The fastest gear after the motor in a micro servo: 7,400 rpm in normal use, with at most 5 mN·m. It spins on a fixed 1 mm steel pin, in grease.

There are only 1.53 mm of height, from a boss on the deck (z = 0) to the underside of the next gear on the pin. The motor's pinion stands 3.525 mm to one side, with 9 teeth of module 0.15, 20°, shifted +0.5, reaching from below the boss to z = 0.98. On the opposite side, 5.3 mm away, is the wheel to be driven: 44 teeth, module 0.2, 20°, shifted −0.5, from z = 0.68 to 1.38. Wheels that overlap need 0.15 mm between them, and each end of the gear 0.03 mm of play. Make 5,000 a year.

Height decides this gear. With 0.03 mm of play below it and a gap of 0.15 mm under the driven wheel at 0.68, just 0.5 mm is left for its own wheel. That is enough: 5 mN·m on a 2.85 mm radius is under 2 N.

The centre distances give 38 teeth for the wheel and 9 for the pinion. So few teeth would be undercut, so the pinion is shifted outward by half a module, which also leaves 0.24 mm of steel round the bore. Its upper tooth ends are chamfered to slide into mesh.

A 1.45 mm collar stands 0.12 mm above the teeth and meets the next gear close to the pin, where the rubbing speed is lowest.

I mould wheel and pinion together in case-hardening steel. After hardening, the bore is honed to 1.015 mm for a greased running fit, and the ends are ground.

CAD program (CadQuery, mm):

```python
"""First gear; z = 0 is its wheel's underside, 0.03 mm above the boss."""

import math
import cadquery as cq

edge_break = 0.1
stages = [(0.15, 9, 38, 0.5, 20, 0.03, 0.5), (0.2, 9, 44, 0.5, 20, 0.03, 0.7), (0.2, 13, 40, 0.5, 25, 0.02, 1.2), (0.25, 10, 32, 0.4, 25, 0.035, 2.2)]
pinion_addendum = 0.9
wheel_gap, end_play, bore_play = 0.15, 0.03, 0.015  # between the wheels, between ground faces, and in the greased bores
centres = [m * (pinion + wheel) / 2 for m, pinion, wheel, *_ in stages]
centres[3] = centres[2]  # the last mesh is spread to suit the others, which thickens its wheel's teeth
faces = [face for *_, face in stages]
pin_d = 1
collar_ds = (1.45, 2.25, 2)


def polar(r, degrees):
    return r * math.cos(math.radians(degrees)), r * math.sin(math.radians(degrees))


def involute(angle):
    return math.tan(angle) - angle


def gear_outline(stage, wheel):
    """Involute teeth with round roots. Pinions are shifted outward; wheels as far as the centre distance asks, and are thinned by the backlash."""
    m, pinion_teeth, wheel_teeth, pinion_shift, pressure_angle, backlash, _ = stages[stage]
    alpha, pair = math.radians(pressure_angle), (pinion_teeth + wheel_teeth) / 2
    wheel_shift = (involute(math.acos(m * pair * math.cos(alpha) / centres[stage])) - involute(alpha)) * pair / math.tan(alpha) - pinion_shift
    teeth, shift, addendum, play = (wheel_teeth, wheel_shift, 1, backlash) if wheel else (pinion_teeth, pinion_shift, pinion_addendum, 0)
    pitch_r, step = m * teeth / 2, 360 / teeth
    base_r, tip_r, root_r = pitch_r * math.cos(alpha), pitch_r + m * (addendum + shift), pitch_r - m * (1.25 - shift)
    foot_r = root_r + 0.25 * m
    radii = [foot_r + (tip_r - foot_r) * t for t in ((0, 0.5, 1) if teeth > 35 else (0, 0.15, 0.35, 0.65, 1))]  # a strongly curved flank takes two arcs

    def half(r):
        thickness = m * (math.pi / 2 + 2 * shift * math.tan(alpha)) - play
        return math.degrees(thickness / (2 * pitch_r) + involute(alpha) - involute(math.acos(min(1, base_r / r))))

    s = cq.Workplane("XY").moveTo(*polar(foot_r, -half(foot_r)))
    for a in (k * step for k in range(teeth)):
        rising = [polar(r, a - half(r)) for r in radii]
        falling = [polar(r, a + half(r)) for r in reversed(radii)]
        for k in range(1, len(radii), 2):
            s = s.threePointArc(rising[k], rising[k + 1])
        s = s.threePointArc(polar(tip_r, a), falling[0])
        for k in range(1, len(radii), 2):
            s = s.threePointArc(falling[k], falling[k + 1])
        s = s.threePointArc(polar(root_r, a + step / 2), polar(foot_r, a + step - half(foot_r)))
    return s.close()


def pinion_blank(stage, height):
    """A pinion on z = 0, with its teeth chamfered at the upper end, which slides into mesh."""
    m, teeth, _, shift, *_ = stages[stage]
    top_r = m * (teeth / 2 + pinion_addendum + shift) - edge_break
    cone = cq.Workplane(obj=cq.Solid.makeCone(top_r + height, top_r, height))
    return gear_outline(stage, wheel=False).extrude(height).intersect(cone)


bore = pin_d + bore_play
stage = 0

height = faces[stage] + wheel_gap + faces[stage + 1]
collar = cq.Workplane("XY").circle(collar_ds[stage] / 2).extrude(height + wheel_gap - end_play)

result = (
    gear_outline(stage, wheel=True)
    .extrude(faces[stage])
    .union(pinion_blank(stage + 1, height))
    .union(collar)
    .faces("<Z")
    .workplane(origin=(0, 0, 0))
    .hole(bore)
)
```
